Crates ride on the flat platform of an orchard robot, and a low rail round it keeps them from sliding off. This part holds the rail up.

- The platform is 3 mm sheet on a 30 mm box tube. One M6 bolt per post goes down into the tube's middle, 17 mm inside the platform's edge.
- The rail is a steel tube of 20 mm diameter. Its axis runs 92 mm above the platform's top and 2 mm inside the edge.
- The rail is joined to the posts for good; rail and posts lift off as one when the bolts are out.
- Load: 100 kg of crates leaning on the rail on a 10 degree slope, 170 N outward. Assume one post may take it all.
- Outdoors, scratched by crates.
- 280 a year.

An angle folded from one strip does the job: a foot under the bolt and an upright under the rail. It is 4 mm S235, 35 mm wide, laser-cut and folded. It is zinc plated together with the rail, after they are welded: zinc put on earlier would burn off at the weld, give harmful fumes and leave bare steel to rust.

With all 170 N on one post, the moment at the fold is 170 x 92 = 15.6 N m. The section has 35 x 4² / 6 = 93 mm³, so the stress is 168 MPa, below the steel's 235. A 3 mm strip would reach about 300 and stay bent.

The upright's outer face is flush with the platform's edge, which puts the middle of its 4 mm thickness exactly under the rail's axis. It ends 82 mm above the platform, where it touches the tube and is welded.

The 6.6 mm bolt hole has its edge less than 6 mm from the start of the bend. Cut beforehand it would be pulled oval, so it is drilled after folding.

The model, in OpenSCAD:

```openscad
// Rail post.

$fn = 96;

CLEAR_6 = 6.6;  // clearance hole, ISO 273 medium
HALF_WIDTH = 475;
PLATFORM_Z = 620;
PANEL_T = 2;
TOP_X = HALF_WIDTH - PANEL_T - 15;
RAIL_D = 20;
RAIL_Z = 712;
POST_T = 4;
POST_W = 35;
POST_FOOT = 32;
FOOT_R = 4;

outside = HALF_WIDTH - TOP_X;
root = outside - 2 * POST_T;
height = RAIL_Z - RAIL_D / 2 - PLATFORM_Z;
eps = 0.1;

function arc(centre, r, from, to, steps = 24) =
    [for (i = [0 : steps])
        let (a = from + (to - from) * i / steps)
        centre + r * [cos(a), sin(a)]];

// The bent sheet seen from the side, its foot running past the front edge.
module section() {
    hinge = [root, 2 * POST_T];
    polygon(concat(
        [[outside - POST_FOOT - eps, 0]],
        arc(hinge, 2 * POST_T, -90, 0),
        [[outside, height], [outside - POST_T, height]],
        arc(hinge, POST_T, 0, -90),
        [[outside - POST_FOOT - eps, POST_T]]
    ));
}

// The post seen from above, with the front corners of the foot rounded.
module plan() {
    hull() {
        for (side = [-1, 1])
            translate([side * (POST_W / 2 - FOOT_R), outside - POST_FOOT + FOOT_R])
                circle(r = FOOT_R);
        translate([-POST_W / 2, root])
            square([POST_W, outside - root + eps]);
    }
}

module rail_post() {
    difference() {
        intersection() {
            rotate([90, 0, 90])
                linear_extrude(POST_W + 2 * eps, center = true)
                    section();
            translate([0, 0, -eps])
                linear_extrude(height + 2 * eps)
                    plan();
        }
        translate([0, 0, -eps])
            cylinder(d = CLEAR_6, h = POST_T + 2 * eps);
    }
}

rail_post();
```
